A pusher propeller has to be joined to an engine's crank, running at up to 7,500 rpm with 1.7 N·m and 53 N of thrust toward the engine. Take the propeller's seat as datum. The crank's 1:10 taper starts 26 mm ahead of it at 12 mm diameter, is 15 mm long and has a 3 mm key. An M6 stud continues to 31.5 mm behind the seat, for a locknut and a washer 12 mm across and 1.6 mm thick, with a 6.4 mm hole. The propeller has a 45 mm boss, 16 mm thick, a 12 mm bore and four M4 clearance holes on a 30 mm circle. A 4 mm clamp washer lies behind it. A fixed guard with a 38 mm hole surrounds the joint 25 to 27 mm ahead of the seat. The propeller must come off without disturbing the taper. Spray reaches it; 200 a year.

Runout matters most at 7,500 rpm, so the hub is turned from 6061 bar. The taper end comes first, then seat and pilot are cut true to it. Keyway and tapped holes are milled afterwards.

The tapered socket is 17 mm deep for a 15 mm cone, so the cone wedges before the crank's end touches bottom. Thrust pushes the hub further onto it.

A 45 mm flange matches the propeller's boss. It is 8 mm thick, for two diameters of M4 thread. At 15 mm radius each of the four screws carries 1.7 / 0.015 / 4 = 28 N. The 24 mm body passes the guard's hole with 7 mm all round, and leaves 3.5 mm of metal outside the keyway.

The pilot is 11.96 mm in diameter and 20.5 mm long, 0.5 mm more than propeller and clamp washer together. The crank's nut therefore presses on the pilot and holds the hub, while the M4 screws alone hold the propeller. The propeller must also clear the crank's washer as it comes off. A 12 mm washer is as wide as the bore and can sit 0.2 mm off centre on the stud, so it can catch the propeller. The crank's designer is therefore asked to fit the small M6 washer, ISO 7092, which is 11 mm across with the same hole and thickness. It leaves at least 6 - 5.5 - 0.2 = 0.3 mm, and matches the pilot's flat end, 10.96 mm across; the nut, 11.55 mm across its corners, passes the bore.

CAD program (build123d, mm):

```python
"""Propeller hub."""

import math
from build123d import *

CLEAR = {3: 3.4, 4: 4.5, 5: 5.5, 6: 6.6}
LEAD_IN = 0.5
CRANK_D = 12
CRANK_TAPER = 10
CRANK_CONE = 15
CRANK_KEY = 3
PROP_T = 16
HUB_FACE_D, HUB_PILOT_D, HUB_BOLT_R, HUB_FLANGE, HUB_D, HUB_L = 45, 12, 15, 8, 24, 26
HUB_KEY_R = 8.5
HUB_KEY_L = 12
CLAMP_T = 4
PILOT_PLAY = 0.04
PILOT_L, HUB_CONE = PROP_T + CLAMP_T + 0.5, CRANK_CONE + 2


def sin(angle):
    return math.sin(math.radians(angle))


def cos(angle):
    return math.cos(math.radians(angle))


def at_z(z):
    return Plane.XY.offset(z)


def turned(profile):
    """Half section through z, from its corners as (radius, z)."""
    with BuildSketch(Plane.XZ) as section:
        with BuildLine():
            Polyline(*profile, close=True)
        make_face()
    return section.sketch


HUB_BOLTS = [(HUB_BOLT_R * cos(a), HUB_BOLT_R * sin(a)) for a in range(45, 360, 90)]


def cone_r(z):
    """Radius of the crank's taper."""
    return (CRANK_D - (z + HUB_L) / CRANK_TAPER) / 2


pilot, floor = (HUB_PILOT_D - PILOT_PLAY) / 2, HUB_CONE - HUB_L
with BuildPart() as hub:
    revolve(turned([(CLEAR[6] / 2, PILOT_L), (pilot - LEAD_IN, PILOT_L), (pilot, PILOT_L - LEAD_IN), (pilot, 0), (HUB_FACE_D / 2, 0), (HUB_FACE_D / 2, -HUB_FLANGE), (HUB_D / 2, -HUB_FLANGE),
                    (HUB_D / 2, LEAD_IN - HUB_L), (HUB_D / 2 - LEAD_IN, -HUB_L), (CRANK_D / 2, -HUB_L), (cone_r(floor), floor), (CLEAR[6] / 2, floor)]), Axis.Z)
    with Locations(*HUB_BOLTS):
        Hole(2)  # M4
    with BuildSketch(at_z(-HUB_L)):
        SlotCenterPoint((HUB_KEY_R / 2, 0), (HUB_KEY_R - CRANK_KEY / 2, 0), CRANK_KEY)
    extrude(amount=HUB_KEY_L, mode=Mode.SUBTRACT)

result = hub.part
```
